This rotor locks a padlock by holding two 8 mm balls apart. Its lower end face is the datum. It turns in a bore of 13 mm up to z = 7.1, then 10.6 mm up to z = 15.2. Locked, the balls sit at x = ±8.5, z = 10.7 and press inward with 2.4 kN each. After 90° anticlockwise, each must retreat by 2.95 mm, and the left one must stay free at 75°. A 2 mm pin, 1.8 mm tall, starts at (0, −3.5) and drives it, but must be able to turn back about 95° alone. A torsion spring, 10.0 mm inside when wound, surrounds the lowest 5.2 mm; its inner leg presses on a face at 159°. An M3 dog point screw enters at (2.1, 0.6) up to z = 5.5. It works in greased salt air; 20,000 are made a year, at low cost.

Low cost and salt air favour free-cutting brass C360, turned in one chucking and then milled. Because brass is softer than the balls, a ring groove of 4.1 mm radius wraps them and spreads the load. It leaves 0.05 mm at each ball. At 2.4 kN some local denting is still expected.

Two scallops, about a quarter turn from the balls, leave a web of 2.8 mm, so both balls can retreat fully, the right one with 0.15 mm to spare and the left one with about 0.03 mm. The left ball's scallop has 7 mm radius against 4.5 mm, which lets that ball retreat to within 0.01 mm of its full travel at 75°.

The 10.4 mm head and 12.9 mm collar run in the two bores. Below the collar, a 9 mm neck leaves room for the spring. One gap of 128° in the neck serves both pin and spring: the pin pushes one flank, the spring's leg the other. The M3 hole is blind, so the screw seats in the cam alone.

The model, in FreeCAD:

```python
"""Cam."""

from math import cos, radians, sin
import FreeCAD as App
import Part
from FreeCAD import Vector

FLOOR_Z = 37.8
BALL_Z = 49.8
PASSAGE_D = 8.2
FLANGE_H = 1.3
SET_D = 3
SET_PITCH = 0.5
SET_AT = (2.1, 0.6)
SET_DEPTH = 5.5
SET_TAP_DEPTH = 4.6
HEAD_BORE_Z = 54.3
CAM_D, CAM_NECK_D, COLLAR_D, COLLAR_H, END_PLAY, CAM_EDGE = 10.4, 9, 12.9, 1.2, 0.2, 0.2
RACE_D, RACE_R, WEB = 8.9, 4.1, 2.8  # the race is a ring groove that fits the balls
SCALLOPS = [(270, 4.5), (97, 7)]  # direction and radius; the wide one leaves the left ball free while the lock stands open
GAP_A, GAP_SPAN, GAP_R = 223, 128, 4.5  # the gap in the neck takes a prong on one flank and the spring's leg on the other
CAM_Z = FLOOR_Z + FLANGE_H
CAM_H = HEAD_BORE_Z - END_PLAY - CAM_Z
HEAD_Z = BALL_Z - PASSAGE_D / 2 - END_PLAY - CAM_Z  # top of the collar, from the end of the neck
NECK_H = HEAD_Z - COLLAR_H


def chamfered_disc(diameter, height, z):
    disc = Part.makeCylinder(diameter / 2, height, Vector(0, 0, z))
    rim = max(disc.Edges, key=lambda e: e.CenterOfMass.z)
    return disc.makeChamfer(CAM_EDGE, [rim])


# Holds the balls out in its race, or takes them into its scallops after a quarter turn
x, y = CAM_D * cos(radians(GAP_SPAN / 2)), CAM_D * sin(radians(GAP_SPAN / 2))
outline = Part.makePolygon([Vector(0, 0, 0), Vector(x, -y, 0), Vector(x, y, 0), Vector(0, 0, 0)])
gap = Part.Face(outline).extrude(Vector(0, 0, NECK_H))
apex = min(gap.Edges, key=lambda e: e.CenterOfMass.distanceToPoint(Vector(0, 0, NECK_H / 2)))
gap = gap.makeFillet(GAP_R, [apex])
gap.rotate(Vector(0, 0, 0), Vector(0, 0, 1), GAP_A)

neck = Part.makeCylinder(CAM_NECK_D / 2, NECK_H).cut(gap)
collar = chamfered_disc(COLLAR_D, COLLAR_H, NECK_H)
head = chamfered_disc(CAM_D, CAM_H - HEAD_Z, HEAD_Z)
race = Part.makeTorus(RACE_D / 2 + RACE_R, RACE_R, Vector(0, 0, BALL_Z - CAM_Z))
cam = neck.fuse(collar).fuse(head).cut(race)

for angle, r in SCALLOPS:
    distance = WEB / 2 + r
    center = Vector(distance * cos(radians(angle)), distance * sin(radians(angle)), HEAD_Z)
    cam = cam.cut(Part.makeCylinder(r, CAM_H, center))

for diameter, depth in [(SET_D - SET_PITCH, SET_DEPTH), (SET_D, SET_TAP_DEPTH)]:
    cam = cam.cut(Part.makeCylinder(diameter / 2, depth, Vector(*SET_AT, 0)))

result = cam.removeSplitter()
Part.show(result)
```
